Five M14 socket screws hold a cast-iron track sprocket to its hub, each tightened to about 75 kN. Their heads are 21 mm across. Give me something between the heads and the iron that spreads this force.

From the sprocket's axis: the screws sit on a 106 mm circle in 15.5 mm holes; the sprocket's bore is 72 mm. A shaft nut, 46 mm across flats, sticks out through the middle and must stay within reach of a socket. The hub's flange behind the iron is 132 mm across.

It gets wet and muddy, and comes off whenever a sprocket is changed. We use 200 a year.

Straight under a head, 75 kN on 158 mm² is 475 MPa. A plate 6.35 mm thick spreads the force at about 45°, over some 650 mm² of iron, and brings it down to about 120 MPa. One ring under all five heads does this with a single loose piece to handle.

The outside is 132 mm, the same as the flange behind, so the iron is squeezed between equal faces. The 73 mm bore clears the nut and leaves room for its socket. The five holes are 15.5 mm like the sprocket's.

It is laser-cut from S355, tumbled to take off the edges and zinc plated. Nothing centres it, so it is held in line by hand until the first screws are in.

CAD program (build123d, mm):

```python
"""Clamp ring. Spreads the five screws' force over the sprocket's web."""

from build123d import *

THIN = 6.35
SPROCKET_BORE, SPROCKET_CIRCLE, SPROCKET_BOLTS = 72, 106, 5
SPROCKET_HOLE = 15.5
DRIVE_HUB_D = 132
CLAMP_BORE = SPROCKET_BORE + 1
UP = (Align.CENTER, Align.CENTER, Align.MIN)

with BuildPart() as plate:
    Cylinder(DRIVE_HUB_D / 2, THIN, align=UP)
    Hole(CLAMP_BORE / 2)
    with PolarLocations(SPROCKET_CIRCLE / 2, SPROCKET_BOLTS):
        Hole(SPROCKET_HOLE / 2)

result = plate.part
```
